The domed base cover of a serving robot, 3 mm ABS, has to be fixed to a round chassis plate without a screw showing outside. Six of these fixings do it, 600 a year.

Heights count from the plate's upper face. The plate is 5 mm thick with an edge radius of 286 mm, and has six 5.5 mm holes at radius 271, at 0, 35, 145, 180, 225 and 315 degrees, for M5 x 14 screws from below. The dome's inside is a spheroid with a horizontal half-axis of 309 mm and a vertical one of 279, centred 95 mm below zero.

You may use 45 mm along the edge, inward to radius 250. The robot may be lifted by its skirt: allow 150 N upward on each fixing, as if three of them carried 45 kg. Chairs knock the dome sideways. The screws are undone for service.

Nothing may show outside, so the block is bonded inside the dome and screwed from below. Its outer face has to follow a double curve, which a print gives free of charge; at 600 a year no mould is needed. I choose PETG, printed upside down on its flat top, so that it needs no support.

It covers 8 degrees, about 40 mm, and runs from 8 mm below the plate's face to 18 above. The curved face offers about 1,100 mm² to the glue, so 150 N means 0.14 MPa. It is 0.1 mm short of the dome for the glue.

A blind hole, 6.4 mm wide and 12 deep, is for an M5 brass insert set hot, because a thread in plastic wouldn't last through service. The usual M5 insert asks for that width; a 6 mm hole would be 0.4 mm too narrow. A lip reaches down round the plate's edge with 0.4 mm of play. It is meant to centre the dome and take sideways knocks off the screw, but with the plate as it stands it doesn't: the screw has only 0.25 mm of play in its 5.5 mm hole, and touches first. A knock from midway between the holes at 35 and 145 degrees comes 55 degrees off the nearest lips, which touch only after 0.4 / cos 55° = 0.7 mm. So I ask the plate's designer to open its six holes to 7 mm, which gives the screws 1 mm, and put a washer 10 mm wide and 1 mm thick under each head. But the insert is only about 7 mm wide, and tightening the screw would draw it out of the block into so wide a hole. So a second such washer is glued into a recess in the block's underside, 10.5 mm wide and 1 mm deep, with a screw to centre it while the glue sets. The insert's hole begins at the recess's floor, and the insert is set level with it; 14 - 1 - 5 - 1 = 7 mm of screw still reach into the insert.

CAD program (build123d, mm):

```python
"""Dome cleat."""

import math
from build123d import *

WALL = 3
BOND = 0.1
DOME_R = 312
DOME_H = 282
LEDGE_R, LEDGE_H, LIP_H, LIP_GAP = 256, 18, 8, 0.4  # inner radius, height above the plate's upper face, depth of the lip below it, and the lip's play
CLEAT_ARC = 8
CLEAT_SCREW_R = 271
INSERT_HOLE_D, INSERT_HOLE_L = 6.4, 12  # for an M5 heat-set insert
RECESS_D, RECESS_H = 10.5, 1  # for a washer of 10 x 1, glued in under the insert
PLATE_R = 286
PLATE_Z = 90
PLATE_T = 5
PLATE_TOP = PLATE_Z + PLATE_T
UP = (Align.CENTER, Align.CENTER, Align.MIN)


def dome_r(z, inset=0):
    return (DOME_R - inset) * math.sqrt(1 - (z / (DOME_H - inset)) ** 2)


def ledge(arc):
    """A block bonded inside the dome; it lies on the chassis, and its lip goes round the chassis' edge."""
    inside = [(dome_r(PLATE_TOP + z, WALL) - BOND, z) for z in (-LIP_H, (LEDGE_H - LIP_H) / 2, LEDGE_H)]
    lip = PLATE_R + LIP_GAP
    with BuildPart() as block:
        with BuildSketch(Plane.XZ.rotated((0, 0, -arc / 2))):
            with BuildLine():
                ThreePointArc(*inside)
                Polyline(inside[2], (LEDGE_R, LEDGE_H), (LEDGE_R, 1.5), (LEDGE_R + 4, 0), (lip, 0), (lip, 2 - LIP_H), (lip + 2, -LIP_H), inside[0])
            make_face()
        revolve(axis=Axis.Z, revolution_arc=arc)
    return block.part


block = ledge(CLEAT_ARC)
with BuildPart() as cleat:
    add(block)
    with Locations((CLEAT_SCREW_R, 0, 0)):
        Cylinder(RECESS_D / 2, RECESS_H, align=UP, mode=Mode.SUBTRACT)  # its washer keeps the insert out of the plate's hole, once that is opened to 7 mm
        Cylinder(INSERT_HOLE_D / 2, RECESS_H + INSERT_HOLE_L, align=UP, mode=Mode.SUBTRACT)  # the insert is set level with the recess's floor

result = cleat.part
```
